On top of a small load cell we need something to hold the pulley that a cord loops over, so that the cell feels the cord's pull and nothing else. Take the centre of the cell's top face as the datum.

That face is 20 mm across and 10 mm along the cord's plane, with an M4 thread 6 mm deep. The pulley's axis runs across, 27 mm above. The pulley is 32 mm in diameter and 25.6 mm wide with its spacers, on a 4 mm pin that holds 36.2 mm between head and clip. It presses down with up to 270 N.

The 3 mm cord drops on both sides, 13 mm from the centre. Below, a fixed frame leaves a notch 22 mm long whose floor is 3 mm under the datum. Touching either spoils the reading. Three a year, indoors.

Cord and frame settle the length. The cord's inner edges are 11.5 mm from the centre and the notch's ends 11 mm, so a fork 20 mm long clears them by 1.5 and 1 mm.

It is milled from aluminium bar and anodised. The pin's hole is reamed through both prongs in one set-up, so the pulley stands square. The prongs are 5 mm thick with 26 mm between them, which gives the 36 mm that the pin is made for.

A groove 10.1 mm wide and 1 mm deep across the underside fits over the cell and stops the fork from turning on its single screw. The fork's underside then hangs 1 mm below the cell's top, still 2 mm clear of the notch.

The floor is 7 mm thick and takes a countersunk M4, which lies flush under the pulley with 5 mm to its rim. The top corners are rounded to 3 mm.

CAD program (build123d, mm):

```python
"""Sensing fork. The origin is in the middle of its underside, 1 mm below the centre of the cell's top face; x runs along the pin, and z is up."""

from build123d import *

LEAD_IN = 0.3
CLEAR = {2.5: 2.9, 4: 4.5, 8: 9.0}
SUNK_HEAD = 2.24  # ISO 10642 head over thread diameter
PEDESTAL_T = 4  # plate under the fixed frame; CELL_Z, FORK_Z and SENSING_Z are heights above its underside
AXLE_HOLE = 4
FRAME_W = 36
FRAME_WALL = 5
FRAME_FLOOR = 6
CELL_H = 22
CELL_SEAT_W = 10.1
CELL_SEAT_DEPTH = 1
FORK_L, FORK_H, FORK_FLOOR, FORK_CORNER, SENSING_Z = 20, 37, 7, 3, 58
FRAME_GAP = FRAME_W - 2 * FRAME_WALL
CELL_Z = PEDESTAL_T + FRAME_FLOOR - CELL_SEAT_DEPTH
FORK_Z = CELL_Z + CELL_H - CELL_SEAT_DEPTH
UP = (Align.CENTER, Align.CENTER, Align.MIN)


def rims(part, d, z=None, axis=Axis.Z):
    """The round edges of diameter d, at z along the axis if that is given."""
    edges = part.edges().filter_by(GeomType.CIRCLE).filter_by(lambda e: abs(2 * e.radius - d) < 0.005)
    return edges if z is None else edges.filter_by(lambda e: abs(e.arc_center.dot(axis.direction) - z) < 0.005)


with BuildPart() as fork:
    with BuildSketch(Plane.YZ) as side:
        Rectangle(FORK_L, FORK_H, align=(Align.CENTER, Align.MIN))
        fillet(side.vertices().group_by(Axis.Y)[-1], FORK_CORNER)
        Rectangle(CELL_SEAT_W, 2 * CELL_SEAT_DEPTH, mode=Mode.SUBTRACT)  # groove that keys it to the load cell
        with Locations((0, SENSING_Z - FORK_Z)):
            Circle(AXLE_HOLE / 2, mode=Mode.SUBTRACT)
    extrude(amount=FRAME_W / 2, both=True)
    chamfer(rims(fork, AXLE_HOLE, FRAME_W / 2, Axis.X), LEAD_IN)
    with Locations((0, 0, FORK_FLOOR)):
        Box(FRAME_GAP, FORK_L, FORK_H, align=UP, mode=Mode.SUBTRACT)
        CounterSinkHole(CLEAR[4] / 2, SUNK_HEAD * 4 / 2, FORK_FLOOR, 90)

result = fork.part
```
